Design the outer wall on one side of a hydraulic robot arm's turret. We build 12 a year. Measure x rearward from the turning axis and z up from the floor; the wall's outer face is at y = 195.

It stands on a floor plate at z = 355 and ends at a rear wall at x = 535. In front it meets a rolled band: R200 about (-670, 530), then R285 about (-585, 730), up to a ledge at z = 995 that runs back to x = 80. Behind that it carries a roof whose underside is level at z = 1255 from x = 229 to 401, and falls to 1121 at x = 80 and 1116 at x = 535.

A Ø200 boss passes at (-585, 730) and a Ø50 pin at (395, 1120). A cheek plate round the boss brings in up to 330 kN, nearly level. A cooler frame, 272 × 340, stands in the wall at (-84, 780) behind a 312 × 380 vent. Fitters must reach valves behind (245, 460). Outside, a pod with a lid covers the wall's foot from x = -295 to 385, up to z = 555, and a 3 mm cover is screwed to the gable above z = 937.

The wall has to bring 330 kN from the cheek plate down to the floor and still let air and hands through. I cut it from 15 mm S355 plate in one piece, so the round front, the ledge and the gable need no joints.

Below the boss there are 648 mm of solid plate in front of the cooler's window. 330 kN over 648 × 15 mm is an average shear of 34 MPa. The window is 276 × 344, which leaves 2 mm round the frame. A 230 × 145 opening with R25 corners gives access to the valves.

The holes for boss and pin are 1 and 2 mm oversize, so neither binds here. The gable's top touches the roof along the ridge and stays 1 mm under its slopes, so the roof can't rock. Threads for roof, vent and gable cover are cut after welding. Those behind the thin cover start 5 mm deep, which gives the screws a length to stretch. Two shallow panel seams are engraved outside.

The part in CadQuery (millimetres):

```python
"""Far side."""

import math
import cadquery as cq

SHOULDER = (-585, 730)
HOUSE_PIN = (395, 1120)  # shoulder cylinder, in the turret
PITCH = {3: 0.5, 4: 0.7, 5: 0.8, 6: 1, 8: 1.25, 10: 1.5, 12: 1.75, 16: 2, 20: 2.5, 24: 3}
CLEARANCE = {3: 3.4, 4: 4.5, 5: 5.5, 6: 6.6, 8: 9, 10: 11, 12: 13.5, 16: 17.5, 20: 22, 24: 26}
SCORE = (1, 0.3)  # width and depth of an engraved seam
THREAD_RELIEF = 5  # under a thin plate the thread starts so deep, which gives the screw a length to stretch over


def polar(centre, radius, angle):
    return (centre[0] + radius * math.cos(math.radians(angle)), centre[1] + radius * math.sin(math.radians(angle)))


def side(y):
    """The side view's plane at y. A sketch on it extrudes toward -y."""
    return cq.Workplane("XZ", origin=(0, y, 0))


def inset(path, distance):
    """The corners of an open path, moved to its right."""
    normals = [cq.Vector(b[1] - a[1], a[0] - b[0]).normalized() for a, b in zip(path, path[1:])]
    mitres = [(a + b) * (1 / (1 + a.dot(b))) for a, b in zip(normals[:1] + normals, normals + normals[-1:])]
    return [(p[0] + m.x * distance, p[1] + m.y * distance) for p, m in zip(path, mitres)]


TURRET_FLOOR, TURRET_Z = 330, 355
FAR_Y = 195
SIDE_T = 15
NOSE_X = -870
NOSE_R = 200
DECK_Z = 555
DRUM_R = 285
WALL_Z = 995
HOUSE_X, HOUSE_END, HOUSE_T, GABLE_SEAM, SKIRT_SEAM = 80, 545, 10, 937, 450
FRONT_SEAM = 115  # x of the upright seam on each side of the housing
ROOF = [(40, 1098), (225, 1265), (405, 1265), (605, 1058)]
ROOF_T = 10
ROOF_R = 24
STRAP_T = 6
STRAP_Y = FAR_Y - SIDE_T / 2
POD_X = (-295, 385)
SIDE_VENT = (-240, 72, 590, 970)
PIN_D = 50
SHOULDER_BOSS = 200
NOSE_CENTRE = (NOSE_X + NOSE_R, TURRET_FLOOR + NOSE_R)
CHEEK_END = math.degrees(math.asin((WALL_Z - SHOULDER[1]) / DRUM_R))  # where the round cheek meets the wall's top
ROOF_SCREW_D, ROOF_SCREW_LENGTH = 6, 30
ROOF_POINTS = [(265, STRAP_Y), (365, STRAP_Y)]
GABLE_SCREW_D = 6
GABLE_POINTS = [(108, 960), (517, 960), (108, 1095), (245, 1222), (517, 1085)]
SIDE_VENT_SCREW_D = 5


def vent_screws(vent):
    u0, u1, v0, v1 = vent
    return [(u, v) for u in (u0 + 9, u1 - 9) for v in (v0 + 9, v1 - 9)]


def window(u0, u1, v0, v1, corner):
    return (
        side(FAR_Y)
        .center((u0 + u1) / 2, (v0 + v1) / 2)
        .rect(u1 - u0, v1 - v0)
        .extrude(SIDE_T)
        .edges("|Y")
        .fillet(corner)
    )


def vent_window(vent, corner):
    return window(vent[0] + 18, vent[1] - 18, vent[2] + 18, vent[3] - 18, corner)


def gable_top(x0, x1, gap=1):
    """The top of a gable from x0 back to x1: it carries the ridge, and stays under the slopes."""
    a, b, c, d = inset(ROOF, ROOF_T)
    slope = lambda p, q, x: p[1] + (q[1] - p[1]) * (x - p[0]) / (q[0] - p[0]) - gap
    return [(x0, slope(a, b, x0)), (b[0] + gap, b[1]), (c[0] - gap, c[1]), (x1, slope(c, d, x1))]


x0, x1 = HOUSE_X, HOUSE_END - HOUSE_T
front, ridge_front, ridge_back, back = gable_top(x0, x1)

part = (
    side(FAR_Y)
    .moveTo(NOSE_CENTRE[0], TURRET_Z)
    .lineTo(NOSE_CENTRE[0], TURRET_FLOOR)
    # from the front of the floor round to the upright front face
    .threePointArc(polar(NOSE_CENTRE, NOSE_R, 225), (NOSE_X, NOSE_CENTRE[1]))
    .lineTo(SHOULDER[0] - DRUM_R, SHOULDER[1])
    .threePointArc(polar(SHOULDER, DRUM_R, (180 + CHEEK_END) / 2), polar(SHOULDER, DRUM_R, CHEEK_END))
    .lineTo(x0, WALL_Z)
    .lineTo(*front)
    .lineTo(*ridge_front)
    .lineTo(*ridge_back)
    .lineTo(*back)
    .lineTo(x1, TURRET_Z)
    .close()
    .extrude(SIDE_T)
    .faces(">Z")
    .edges("|Y")
    .fillet(ROOF_R + 2)
)

part = part.cut(vent_window(SIDE_VENT, 8))
part = part.cut(window(130, 360, 385, 530, 25))  # behind the pod, to reach the lower valves
part = part.cut(side(FAR_Y).pushPoints([SHOULDER]).circle((SHOULDER_BOSS + 1) / 2).extrude(SIDE_T))
part = part.cut(side(FAR_Y).pushPoints([HOUSE_PIN]).circle((PIN_D + 2) / 2).extrude(SIDE_T))

# tapped holes: blind under the roof straps, through the plate elsewhere
part = part.cut(
    cq.Workplane("XY", origin=(0, 0, ROOF[1][1] + STRAP_T))
    .pushPoints(ROOF_POINTS)
    .circle(ROOF_SCREW_D / 2)
    .extrude(-(ROOF_SCREW_LENGTH + math.ceil(3.5 * PITCH[ROOF_SCREW_D])))
)
part = part.cut(side(FAR_Y).pushPoints(GABLE_POINTS).circle(GABLE_SCREW_D / 2).extrude(SIDE_T))
part = part.cut(side(FAR_Y).pushPoints(vent_screws(SIDE_VENT)).circle(SIDE_VENT_SCREW_D / 2).extrude(SIDE_T))
part = part.cut(side(FAR_Y).pushPoints(GABLE_POINTS).circle(CLEARANCE[GABLE_SCREW_D] / 2).extrude(THREAD_RELIEF))

# panel seams, engraved in the far face
part = part.cut(
    side(FAR_Y).center((POD_X[1] + x1) / 2, SKIRT_SEAM).rect(x1 - POD_X[1], SCORE[0]).extrude(SCORE[1])
)
part = part.cut(
    side(FAR_Y)
    .center(FRONT_SEAM, (DECK_Z + GABLE_SEAM) / 2)
    .rect(SCORE[0], GABLE_SEAM - DECK_Z)
    .extrude(SCORE[1])
)

result = part
```
